A toy's leash ends in a handle: a pod with a push pad, and a loop to hold. This is its lower half. The datum is the seam; x runs across from the middle, y toward the cord.

- Upper half: same outline, 65 mm wide, y from -36.5 to 34. Its 4.6 mm screw bosses reach 0.8 mm below the seam at (±17.3, 15) and (±17.5, -31.6), for 2.3 x 6 screws from below.
- Button board: 23 x 14 mm, centred at y = 19, underside 2.2 mm below the seam, screws at x = ±8.3.
- Push pad: its flange rests 5.9 mm above the seam and may sink 0.7 mm. The switch on the board travels only 0.25 mm of that; a rubber buffer under the pad takes the other 0.45 mm. A foot may press it with 133 N; the board must not feel that.
- Cord bush: 4.6 mm square neck at y = 34, in a 2.4 mm wall; pull 67 N.
- A grip insert is trapped in a 21.2 x 2.2 mm slot.
- Pink, smooth, 100,000 a year.

The visible side must be smooth and coloured right through, so it is ABS, moulded in a polished cavity. It is a shell 9 mm deep in the pod, with 1.5 mm walls, 2.3 mm at the pod's floor, and parts at the seam. The openings for cord and insert are half slots in that rim, so both parts are simply laid in.

Two posts carry the button board. Round it, five ribs rise from the floor to 5.2 mm above the seam and stop the pad's flange after 0.7 mm. At their tips they have about 22 mm² in all, so 133 N gives 6 MPa and goes past the switch into the shell. The ribs stand along x and along y, so they steady the pad both ways. They are 1.4 mm thick where they leave the floor. If that were 1.5 mm like the walls, they would be over 90% of it and leave sink marks on the polished side, so the pod's floor is thickened inward to 2.3 mm, which brings the ribs down to 60% of it. The board's posts could mark that side too: 5 mm wide, they would have walls of 1.6 mm at the floor, almost 70% of it. They are 4.6 mm wide, twice the screw's diameter, which leaves walls of 1.4 mm, again 60%.

At the cord the wall is thickened to 2.4 mm with a flat seat, since a curved one would load the bush on one edge.

Screw heads sink into wells from below. Recesses 4.7 mm wide take the upper half's bosses and align the seam.

The model, in CadQuery:

```python
"""Handle bottom. Drawn as it lies in its mould, outside up."""

import math
import cadquery as cq

LEFT, RIGHT = -1, 1


def turned(angle, length=1.0, start=(0, 0)):
    """The place that lies length away from start at that angle."""
    return start[0] + length * math.cos(math.radians(angle)), start[1] + length * math.sin(math.radians(angle))


RIB = 1.2
FIT_DRAFT = 0.55
DRAFT = 0.7
SHUT_OFF = 3
PILOT_D = 1.9
CLEAR_D = 2.6
BOSS_D = 5
WELL_D = 5.2
WELL_BOSS_D = 7.6
CORD_WALL = 2.4
CORD_NECK = 4.6
POD_HALF, POD_EDGE, HANDLE_WALL = 9, 4, 1.5
POD_FLOOR = 2.3  # the stop ribs and the walls of the board's posts are 60% of it, against sink marks outside
TOES = [(-16.5, 6.5), (-6.2, 0), (6.2, 0), (16.5, 6.5)]
TOE_R = 8.2
HEEL_SIDE, HEEL_Y, HEEL_R = (8.5, 15), 21, 13
PAD_Y = 19
PAD_TRAVEL = 0.7
PAD_FLOAT = 0.4
PAD_STOPS = [(0, 9.6, 5, RIB), *((side * x, y, long, wide) for side in (LEFT, RIGHT) for x, y, long, wide in ((13, 20.5, RIB, 4), (6.3, 27.4, 3.5, RIB)))]
GRIP_Y, GRIP_HALF, LOOP_CORNER, LOOP_TURN, LOOP_WIDE, LOOP_HIGH = -32, 15.5, 6, 45, 9, 11
INLAY_LONG = 27
HANDLE_SCREWS = [(side * x, y) for side in (LEFT, RIGHT) for x, y in ((17.3, 15), (GRIP_HALF + 2, GRIP_Y + 0.4))]
HANDLE_SEAT = 2.2
KEY_BOARD_Z = -2.2
KEY_BOARD_HOLE = 8.3
KEY_POST_D = 4.6


def post(at, d, z0, z1, draft=0.0):
    """An upright round feature, d wide at z0."""
    length = abs(z1 - z0)
    start, way = cq.Vector(*at, z0), cq.Vector(0, 0, math.copysign(1, z1 - z0))
    if draft:
        solid = cq.Solid.makeCone(d / 2, d / 2 - length * math.tan(math.radians(draft)), length, start, way)
    else:
        solid = cq.Solid.makeCylinder(d / 2, length, start, way)
    return cq.Workplane(obj=solid)


def rib(x, y, long, wide, z0, z1, draft):
    """An upright rectangular feature, long by wide at z0 and narrower at z1."""
    narrowing = 2 * abs(z1 - z0) * math.tan(math.radians(draft))
    return (
        cq.Workplane("XY", origin=(x, y, z0))
        .rect(long, wide)
        .workplane(offset=z1 - z0)
        .rect(long - narrowing, wide - narrowing)
        .loft(ruled=True)
    )


def block(x0, x1, y0, y1, z0, z1):
    return cq.Workplane("XY", origin=(x0, y0, z0)).box(x1 - x0, y1 - y0, z1 - z0, centered=False)


ROOM = 300  # reaches past the whole handle
LOOP_KNEE = turned(LOOP_TURN - 90, LOOP_CORNER, (GRIP_HALF, GRIP_Y + LOOP_CORNER))
LOOP_R = LOOP_KNEE[0] / turned(LOOP_TURN)[1]
LOOP_CENTRE = turned(LOOP_TURN + 90, LOOP_R, LOOP_KNEE)
HEEL_END, PAD_UNDER = HEEL_Y + HEEL_R, POD_HALF - HANDLE_WALL


def handle_form(inset):
    """One half of the paw and its D-shaped loop, solid."""
    half = POD_HALF - inset
    pucks = [post(toe, 2 * (TOE_R - inset), 0, half, 1.5) for toe in TOES]
    pucks.append(
        cq.Workplane("XY")
        .polyline([(-HEEL_SIDE[0], HEEL_SIDE[1]), HEEL_SIDE, (0, HEEL_Y)])
        .close()
        .offset2D(HEEL_R - inset)
        .extrude(half, taper=1.5)
    )
    path = (
        cq.Workplane("XY")
        .moveTo(0, GRIP_Y)
        .lineTo(GRIP_HALF, GRIP_Y)
        .tangentArcPoint(LOOP_KNEE, relative=False)
        .tangentArcPoint(turned(143 - 90, LOOP_R, LOOP_CENTRE), relative=False)
        .wire()
    )
    loop = (
        cq.Workplane("YZ", origin=(0, GRIP_Y, 0))
        .slot2D(LOOP_HIGH - 2 * inset, LOOP_WIDE - 2 * inset, 90)
        .sweep(path)
    )
    form = loop.union(loop.mirror("YZ")).intersect(block(-ROOM, ROOM, -ROOM, ROOM, 0, ROOM))
    for puck in pucks:
        form = form.union(puck.faces(">Z").edges().fillet(POD_EDGE - inset))
    return form.union(block(-9, 9, 0, HEEL_Y, 0, half))


def handle_half(boss_d):
    # a flat seat for the leash's anchor
    bosses = rib(0, HEEL_END + (1 - CORD_WALL) / 2, 12, CORD_WALL + 1, POD_HALF, 0, FIT_DRAFT)
    for at in HANDLE_SCREWS:
        bosses = bosses.union(post(at, boss_d, 0, POD_HALF, -DRAFT))
    bosses = bosses.intersect(handle_form(HANDLE_WALL / 2))

    # it ends at the pod's thicker floor, which the loop doesn't reach
    hollow = handle_form(HANDLE_WALL).intersect(block(-ROOM, ROOM, -ROOM, ROOM, -1, POD_HALF - POD_FLOOR))

    # Openings in the rim: for the cord's grommet and the grip inlay.
    grommet = (
        cq.Workplane("XY", origin=(0, HEEL_END - CORD_WALL / 2, 0))
        .rect(CORD_NECK + 0.4, CORD_WALL + 2)
        .extrude(CORD_NECK / 2 + 0.1, taper=SHUT_OFF)
    )
    inlay = block(-INLAY_LONG / 2 + 2.9, INLAY_LONG / 2 - 2.9, GRIP_Y + 1, GRIP_Y + LOOP_WIDE / 2 + 0.5, -1.1, 1.1)
    return handle_form(0).cut(hollow).union(bosses).cut(grommet).cut(inlay)


PAD_FLANGE = (PAD_UNDER - PAD_FLOAT - 1.2, PAD_UNDER - PAD_FLOAT)

bottom = handle_half(WELL_BOSS_D - 0.8)
for at in HANDLE_SCREWS:
    bottom = bottom.cut(post(at, BOSS_D - 0.3, 0, 0.8)).cut(post(at, CLEAR_D, 0, HANDLE_SEAT))
for side in (LEFT, RIGHT):  # posts for the button board
    at = (side * KEY_BOARD_HOLE, PAD_Y)
    bottom = bottom.union(post(at, KEY_POST_D, POD_HALF - HANDLE_WALL, -KEY_BOARD_Z, DRAFT))
    bottom = bottom.cut(post(at, PILOT_D, -KEY_BOARD_Z, POD_HALF - 1.1, FIT_DRAFT))
for x, y, long, wide in PAD_STOPS:  # a fist or a foot on the pad bears on these ribs, not on the switch
    bottom = bottom.union(rib(x, y, long + 0.2, wide + 0.2, POD_HALF - HANDLE_WALL / 2, PAD_TRAVEL - PAD_FLANGE[0], FIT_DRAFT))
for at in HANDLE_SCREWS:
    bottom = bottom.cut(post(at, WELL_D - 0.3, HANDLE_SEAT, POD_HALF + 1, -DRAFT))

result = bottom
```
